This is the side wall of a transporter's power housing, which overhangs from the deck's front. Complete, it weighs about 5 t, centred 1.6 m ahead of the deck. Two such walls carry it.

Datum: lower rear corner, forward and up along the housing's floor, which rises 3° towards the nose. The deck's face is plumb. A 30 mm back plate, welded between the two walls at their rear edges, is bolted to it.
- Floor to 3,300 forward, then a chin up to (3,650, 125).
- Front face at 3,950, from 125 to 950 up.
- Brow from (3,890, 950) to the roof at (3,720, 1,015).
- Roof back to 3,215. Behind it, lids rest at 870.
- Button recess 220 × 220 at (3,740, 775); socket recess 500 × 170 at (2,900, 540).
- Service cover 990 × 470 at (1,825, 455), six M8 screws 20 in from its edges.
- Lifting lugs at 690 and 2,825, each with M20 bolts at 735 and 810 up.

Eight a year.

The wall is both skin and cantilever. One flat plate of 10 mm S235, laser cut, does both jobs and needs no frame inside.

Its outline follows the floor, chin, front, brow and roof, so those plates weld straight to it. The rear edge leans 46 mm forward over its 870 mm height. With the floor rising 3°, that edge stands plumb against the deck.

The weakest place is beside the service opening, 910 × 390 mm, where strips 260 and 220 mm high remain. Taking the wall's whole 24.5 kN ahead of the opening, and half of it in the upper strip, shear bends that strip with 12,250 N × 455 mm / 80,700 mm³ = 69 MPa. The overall moment of 24.5 kN × 1.6 m, over the 630 mm between the strips' middles, adds at most 28 MPa. Together they stay well below the steel's 235 MPa.

The opening leaves the cover a 40 mm lap, which holds its six M8 threads. The recess openings match their trays. Corner radii are 15 and 20 mm. The lug bolts have 22 mm holes. The cut edges are broken for the hands that reach in.

The part in build123d (millimetres):

```python
"""Module side. The origin is the lower rear corner; forward is -x, and up is +y."""

import math
from build123d import *

MODULE_L = 3950
MODULE_TILT = 3
SKIN_T = 10
WALL_H, ROOF_Z, STEP_Y = 870, 1015, -3215
FACE_Z, CHIN_Y, BROW_Y = (125, 950), (-3300, -3650), (-3720, -3890)
BUTTON_TRAY = (220, 220, 42)
SOCKET_TRAY = (500, 170, 60)
BUTTON_TRAY_AT = (-3740, 775)
SOCKET_TRAY_AT = (-2900, 540)
PANEL_AT, PANEL, PANEL_LAP = (-1825, 455), (990, 470, 3), 40
PANEL_SCREWS = [(u * (PANEL[0] / 2 - 20), v * (PANEL[1] / 2 - 20)) for u in (-1, 0, 1) for v in (-1, 1)]
LUG_Y = (-2825, -690)
LUG_Z = 680
LUG_BOLTS = (55, 130)
THREADS = {3: (0.5, 3.4, 5.5, 2.5), 4: (0.7, 4.5, 7, 3), 6: (1, 6.6, 10, 5), 8: (1.25, 9, 13, 6), 10: (1.5, 11, 16, 8),
           12: (1.75, 13.5, 18, 10), 16: (2, 17.5, 24, 14), 20: (2.5, 22, 30, 17), 24: (3, 25, 36, 19)}
UP = (Align.CENTER, Align.CENTER, Align.MIN)
CUT = Mode.SUBTRACT
MIDDLE = [(0, 0)]


def rod(d, z0, z1, at=MIDDLE, mode=Mode.ADD):
    with Locations(*[(x, y, min(z0, z1)) for x, y in at]):
        Cylinder(d / 2, abs(z1 - z0), align=UP, mode=mode)


def hole(d, z0, z1, at=MIDDLE):
    rod(d, z0, z1, at, CUT)


def clearance(m):
    return THREADS[m][1]


def around(middle, points):
    return [(middle[0] + x, middle[1] + y) for x, y in points]


def window(size, at, radius):
    with Locations(*at):
        RectangleRounded(size[0], size[1], radius, mode=CUT)


CHIN, BROW = [(CHIN_Y[0], 0), (CHIN_Y[1], FACE_Z[0])], [(BROW_Y[1], FACE_Z[1]), (BROW_Y[0], ROOF_Z)]
LUG_HOLES = [(y, LUG_Z + z) for y in LUG_Y for z in LUG_BOLTS]
PANEL_TAPS = around(PANEL_AT, PANEL_SCREWS)

with BuildPart() as wall:
    with BuildSketch():
        rear = -WALL_H * math.tan(math.radians(MODULE_TILT))  # upright once the module is tilted
        Polygon((0, 0), (rear, WALL_H), (STEP_Y, WALL_H), (STEP_Y, ROOF_Z), BROW[1], BROW[0], (-MODULE_L, FACE_Z[1]), (-MODULE_L, FACE_Z[0]), CHIN[1], CHIN[0], align=None)
        window(BUTTON_TRAY, [BUTTON_TRAY_AT], 15)
        window(SOCKET_TRAY, [SOCKET_TRAY_AT], 15)
        window((PANEL[0] - 2 * PANEL_LAP, PANEL[1] - 2 * PANEL_LAP), [PANEL_AT], 20)
    extrude(amount=SKIN_T)
    hole(clearance(20), 0, SKIN_T, LUG_HOLES)
    hole(8, 0, SKIN_T, PANEL_TAPS)

result = wall.part
```
